Behind a servo motor's position sensor there has to be a lid that keeps coolant out and comes off for service. Datum: its joint face z = 0, with the motor toward +z.

- It closes a round pot, 106 across, with a machined bore of 98 that is 7 deep.
- Four M4 threads, 10 deep, lie on a 111 circle on the diagonals, in posts 11.5 across.
- An O-ring of 95.5 by 1.5 seals in the bore.
- The sensor's plug and cable reach z = -5, within 30 mm of the axis.
- A fitter removes it from behind with hand tools, even when the greased seal sticks.
- It carries no load but handling.
- IP65; 4,000 a year.

A light lid with thin walls is a good case for pressure die casting, and at this size the die stays small. A380 fills 3 mm walls readily.

The rim is 4 mm thick and follows the pot with its four posts, so the screws sit outside the seal. The centre rises 8 mm further back as a crown 92 across. Its hollow reaches z = -9, which leaves 4 mm behind the plug.

A spigot 6 long enters the 98 bore with 0.04 of play. The O-ring's groove has a floor of 95.5, so the 1.5 cord has 1.25 mm of room and is squeezed 17%. Only joint face and spigot are turned, from 0.6 mm of stock. At the bottom edge a round-ended notch, 7.3 wide at its mouth and 1.5 deep, takes a screwdriver; it stops outside the bore, so the tool can't mark the sealing surface.

CAD program (build123d, mm):

```python
"""Encoder cover."""

import math
from build123d import *

FRAME = 140
REGISTER_PLAY = 0.04
CLEARANCE = {2.5: 2.9, 3: 3.4, 4: 4.5, 5: 5.5, 6: 6.6}
LEAD_IN = 0.5
COVER_STOCK = 0.6
POT_D = 106
POST_BLEND = 4
POST_PCD = 111
POST_D = 11.5
COVER_T, COVER_CROWN_D, COVER_CROWN_H, COVER_WALL = 4, 92, 8, 3
COVER_SEAT_D, COVER_SPIGOT_L = 98, 6
COVER_GROOVE_D = 95.5
COVER_GROOVE_W = 2
COVER_GROOVE_AT = 2
PRY_W, PRY_DEPTH, PRY_AT = 8, 1.5, 50.5  # a notch for a screwdriver, underneath


def lean(height, degrees):
    return height * math.tan(math.radians(degrees))


def level(z):
    return Plane.XY.offset(z)


def half_section(*corners, plane=Plane.XZ):
    """A closed outline through (radius, z) or (radius, z, corner radius)."""
    with BuildSketch(plane) as section:
        Polygon(*[corner[:2] for corner in corners], align=None)
        for corner in corners:
            if len(corner) == 3:
                fillet(section.vertices().sort_by_distance((*corner[:2], 0))[0], corner[2])
    return section.sketch


def pot_outline(more=0.0):
    """The pot with the cover's four posts blended into it."""
    with BuildSketch() as outline:
        Circle(POT_D / 2 + more)
        with PolarLocations(POST_PCD / 2, 4, 45):
            Circle(POST_D / 2 + more)
        fillet([v for v in outline.vertices() if abs(math.hypot(v.X, v.Y) - POT_D / 2 - more) < 0.01 and abs(v.Y) > 1], POST_BLEND - more)
    return outline.sketch


def cover_casting():
    """The encoder cover as it leaves the die; z = 0 is the finished joint face."""
    back, tip = -COVER_T - COVER_CROWN_H, COVER_SPIGOT_L + COVER_STOCK
    spigot, inside = COVER_SEAT_D / 2 + COVER_STOCK, COVER_CROWN_D / 2 - COVER_WALL
    with BuildPart() as casting:
        loft([level(COVER_STOCK) * pot_outline(), level(-COVER_T) * pot_outline(-lean(COVER_T + COVER_STOCK, 2))], ruled=True)
        revolve(half_section((0, 0), (0, back), (COVER_CROWN_D / 2, back, 1.5), (COVER_CROWN_D / 2 + 1, -COVER_T), (spigot + 0.2, 0), (spigot, tip), (0, tip)), Axis.Z)
        revolve(half_section((0, tip), (inside + 0.8, tip), (inside, back + COVER_WALL, 1.5), (0, back + COVER_WALL)), Axis.Z, mode=Mode.SUBTRACT)
    return casting.part


def cover_spigot_outline():
    r, groove = (COVER_SEAT_D - REGISTER_PLAY) / 2, COVER_GROOVE_D / 2
    return [(r, 0), (r, COVER_GROOVE_AT), (groove, COVER_GROOVE_AT), (groove, COVER_GROOVE_AT + COVER_GROOVE_W),
            (r, COVER_GROOVE_AT + COVER_GROOVE_W), (r, COVER_SPIGOT_L - LEAD_IN), (r - LEAD_IN, COVER_SPIGOT_L)]


with BuildPart() as cover:
    add(cover_casting())
    # Joint face and register
    revolve(half_section((FRAME, 0), *cover_spigot_outline(), (0, COVER_SPIGOT_L), (0, COVER_SPIGOT_L + 5), (FRAME, COVER_SPIGOT_L + 5)), Axis.Z, mode=Mode.SUBTRACT)
    with PolarLocations(POST_PCD / 2, 4, 45):
        Hole(CLEARANCE[4] / 2)
    with BuildSketch():
        with Locations((0, -PRY_AT - PRY_W)):
            SlotOverall(2 * PRY_W, PRY_W, rotation=90)
    extrude(amount=-PRY_DEPTH, mode=Mode.SUBTRACT)

result = cover.part
```
